Each pole of a 160 A changeover switch sits in a closed cell, 35 mm wide along its rotor's axis. This part is half a cell, split at mid-width; one shape must serve both halves. Datum: the rotor's axis.

- Rotor: 24 mm journal. Two opposite lugs, 40° wide, reach 20.5 mm radius and swing 28° either side of the front-back line; stop them 2° beyond.
- Terminals: 20 x 4 mm copper, leaving up and down, 14 mm wide from 46.3 to 49 mm. Lugs are bolted on at 65 mm.
- Arc plates: 1.5 mm thick, 13, 17 and 21 mm off centre, 22 to 44 mm up or down, in two diagonal corners.
- Tie rods: sleeved to 4.8 mm, 30 mm off centre, 41 mm up or down, in two diagonal corners.
- Front cover: seated at 39 mm, with ledges 6 mm further forward. Contacts must be visible.
- Rear support: at 39 mm. Four poles stand in front of the other four, with their backs on those poles' covers.

Arc gas leaves up and down. 6 kV impulse, 40 °C; 16,000 a year.

At 16,000 a year one mould for both halves pays well, so the shell is injection-moulded in PA6-GF30 V0, which insulates and resists flame.

The second half is the same shell turned over, which swaps its corners. Arc plates and tie rods use only two diagonal corners, but all four therefore have slotted combs and bosses. A 1.5 mm lip on the upper half of the rim laps into the other shell's lower half, so the seam has no straight gap.

Notches for terminals and vents, and the front opening, all start at the open rim. The mould's core forms them without slides. A terminal's 14 mm waist lies in its notch, and its 20 mm shoulders keep it from being pulled out. Ribs inside stop it turning as its lug is tightened.

The journal has 0.15 mm of play all round. Two blocks, 6.5 mm high, stop the rotor's lugs. The vents open between the second and third arc plates. Half a hook at top and bottom snaps into the cover. Walls are 2.5 mm.

The rear four poles miss the need for visible contacts: their openings face the solid backs of the poles in front, and no opening in this shell can mend that, as one through a front pole would look onto that pole's own rotor. No cure lies within the brief, so the choice is the lead engineer's:

- The rear rotors get a position indicator of their own, turned through their 56° by their free end and seen from the front. The journal's hole in this shell already lets its drive out, but the plate that closes the stack needs a hole too. It shows where the rotors stand, not the contacts, so the buyer must agree to it in place of a view.
- All eight poles stand in one row, each with its opening to the front. That meets the need, but gives up the brief's two layers: the row grows from 140 to 280 mm, and the switch needs a new drive and new bars.

Neither is drawn. Until one is, nobody can tell by sight that the rear poles are open, so the switch must not be made before then.

The model, in build123d:

```python
"""Pole shell: z runs along the rotor's axis from the open rim, x to the front, y up. Two of these, face to face, are one pole's cell: the lip on each one's upper half laps into the other's lower half."""

import math
from build123d import *

DRAFT = 0.5
WALL, RIB, INSIDE_R = 2.5, 2, 0.7  # of all mouldings; a boss or cored hole is given by the radii at its two ends
SWITCH_H = 98
POLE = 35
CELL_D = 78
ROD_X = 30
ROD_B = 41
ROD_BOSS = (3.75, 3.9)
ROD_CORE = (2.6, 2.44)
RIB_TO = SWITCH_H / 2 - 1
LAP_T, LAP_H, LAP_PLAY = 1.15, 1.5, 0.1  # between the two shells of a pole
POLE_WINDOW = (22, 35)
HOOK_WIDE, HOOK_T, HOOK_L, HOOK_CATCH, HOOK_BARB = 6, 1.2, 7.8, 6, 0.5  # they hold the pole covers
VENT_X = 19
VENT = (2, 6)
BAR_WIDE = 20
BAR_T = 4
TERMINAL_FROM = 33
WAIST = (14, WALL + 0.2)
JOURNAL_D = 24
ROTOR_THROW, ROTOR_OVERRUN = 56, 2  # degrees from closed to open, and from either to the rotor's stops
ROTOR_STOP_RS, ROTOR_STOP_H, ROTOR_LUG_HALF = (17, 20.5), 6.5, 20
ARC_XS = (13, 17, 21)
ARC_T = 1.5
ARC_FROM = 22
ARC_TO = 44
COMB_H, COMB_RIM, TERMINAL_RIB_H, TERMINAL_RIB_TO, TERMINAL_LAND = 2.5, 2, 9, 43, (35, 38)
UP = (Align.CENTER, Align.CENTER, Align.MIN)


def level(z):
    return Plane.XY.offset(z)


def corners(wide, high):
    return [(su * wide / 2, sv * high / 2) for su in (1, -1) for sv in (1, -1)]


def inside_corners(part):
    """A moulding's sharp inside edges."""
    normals = {}
    for face in part.faces():
        for edge in face.edges():
            normals.setdefault(edge, []).append(face.normal_at(edge @ 0.5))
    return ShapeList(edge for edge, n in normals.items() if n[0].dot(n[-1]) < 0.97 and n[0].cross(n[-1]).dot(edge % 0.5) < 0)


def span(x0, x1, y0, y1, r=0):
    """A rectangle by its edges."""
    with BuildSketch() as s:
        with Locations(((x0 + x1) / 2, (y0 + y1) / 2)):
            Rectangle(abs(x1 - x0), abs(y1 - y0))
        if r:
            fillet(s.vertices(), r)
    return s.sketch


def panel(size, beyond, r):
    """A rounded rectangle that reaches so far beyond a size all round."""
    with BuildSketch() as s:
        RectangleRounded(size[0] + 2 * beyond, size[1] + 2 * beyond, r)
    return s.sketch


def outline(points):
    """A polygon that faces +z, whichever way its corners run."""
    area = sum(p[0] * q[1] - q[0] * p[1] for p, q in zip(points, points[1:] + points[:1]))
    with BuildSketch() as s:
        Polygon(*(points if area > 0 else points[::-1]), align=None)
    return s.sketch


def polar(r, degrees):
    return (r * math.cos(math.radians(degrees)), r * math.sin(math.radians(degrees)))


def sector(inner, outer, middle, half):
    """Part of a ring, so many degrees to each side of its middle."""
    with BuildSketch() as s:
        Circle(outer)
        Circle(inner, mode=Mode.SUBTRACT)
        add(outline([(0, 0), *[polar(2 * outer, middle + k * half) for k in (-1, 0, 1)]]), mode=Mode.INTERSECT)
    return s.sketch


def tub_outside(long, deep):
    with BuildPart() as p:
        with BuildSketch():
            Rectangle(long, SWITCH_H)
        extrude(amount=deep, taper=DRAFT)
    return p.part


def tub(long, deep):
    """A moulded half case, open at z = 0."""
    with BuildPart() as p:
        add(tub_outside(long, deep))
        with BuildSketch():
            RectangleRounded(long - 2 * WALL, SWITCH_H - 2 * WALL, 1)
        extrude(amount=deep - WALL, taper=DRAFT, mode=Mode.SUBTRACT)
    return p.part


def ribs(floor, top, *plans):
    """They rise with draft from a moulding's floor to the z of their top."""
    return [extrude(level(floor) * plan, top - floor, taper=DRAFT, mode=Mode.PRIVATE) for plan in plans]


def quarters(x0, x1, y0, y1):
    """A rectangle and its three mirror images."""
    return [span(sx * x0, sx * x1, sy * y0, sy * y1) for sx, sy in corners(2, 2)]


def shell_lap(side, play=0):
    """The inner part of a pole shell's rim, in its upper or lower half."""
    room = (CELL_D - 2 * WALL, SWITCH_H - 2 * WALL)
    with BuildSketch() as s:
        add(panel(room, LAP_T + play, 1 + LAP_T + play))
        add(panel(room, -play, 1 - play), mode=Mode.SUBTRACT)
        add(span(-CELL_D, CELL_D, side * (LAP_PLAY - play), side * SWITCH_H), mode=Mode.INTERSECT)
    return s.sketch


floor, top, front = POLE / 2 - WALL, SWITCH_H / 2, CELL_D / 2
catch, inner = front + HOOK_CATCH + 0.05, top - HOOK_T
hook = [(front - 1, top), (front + HOOK_L, top), (front + HOOK_L, inner + 0.2), (catch, inner - HOOK_BARB), (catch, inner), (front - 1, inner)]
with BuildPart() as p:
    add(tub(CELL_D, POLE / 2))
    with Locations(*corners(2 * ROD_X, 2 * ROD_B)):
        Cone(*ROD_BOSS, floor, align=UP)
        Cone(*ROD_CORE, POLE / 2, align=UP, mode=Mode.SUBTRACT)
    add(ribs(floor, 0, *quarters(ROD_X - RIB / 2, ROD_X + RIB / 2, ROD_B + 3, RIB_TO)))  # tie the rods' bosses to the walls
    add(ribs(floor, floor - TERMINAL_RIB_H, *quarters(BAR_T / 2 + 0.05, BAR_T / 2 + RIB, TERMINAL_FROM, TERMINAL_RIB_TO)))
    add(ribs(floor, floor - COMB_H, *quarters(ARC_XS[0] - COMB_H, ARC_XS[-1] + COMB_H, ARC_FROM - COMB_RIM, RIB_TO)))  # combs for the arc plates
    with BuildSketch(level(floor)):  # the rotor's stops
        add([sector(*ROTOR_STOP_RS, way, 90 - ROTOR_THROW / 2 - ROTOR_OVERRUN - ROTOR_LUG_HALF) for way in (90, -90)])
    extrude(amount=-ROTOR_STOP_H, taper=1)
    fillet(inside_corners(p.part), INSIDE_R)
    add(ribs(floor, BAR_WIDE / 2 + 0.05, *[span(-BAR_T / 2 - 1, BAR_T / 2 + 1, *[s * y for y in TERMINAL_LAND]) for s in (1, -1)]))  # they keep the terminals from turning
    extrude(shell_lap(1), -LAP_H)
    extrude(shell_lap(-1, LAP_PLAY), LAP_H + LAP_PLAY, mode=Mode.SUBTRACT)
    with BuildSketch(level(floor)):
        for x in ARC_XS:
            add(quarters(x - ARC_T / 2 - 0.1, x + ARC_T / 2 + 0.1, ARC_FROM - 0.1, ARC_TO + 0.1))
    extrude(amount=-COMB_H, mode=Mode.SUBTRACT)
    with Locations(*corners(2 * VENT_X, SWITCH_H)):
        Box(VENT[0], 2 * WALL + 1, VENT[1], mode=Mode.SUBTRACT)
    for s in (1, -1):
        waist = span(-BAR_T / 2 - 0.15, BAR_T / 2 + 0.15, s * (top - WAIST[1]), s * (top + 1))
        extrude(level(-LAP_H) * waist, LAP_H + WAIST[0] / 2 + 0.05, taper=DRAFT, mode=Mode.SUBTRACT)
        extrude(outline([(x, s * y) for x, y in hook]), HOOK_WIDE / 2)
    extrude(level(-LAP_H) * span(front - 2 * WALL, front + 1, -POLE_WINDOW[1] / 2, POLE_WINDOW[1] / 2), LAP_H + POLE_WINDOW[0] / 2, taper=1, mode=Mode.SUBTRACT)
    Hole(JOURNAL_D / 2 + 0.15)

result = p.part
```
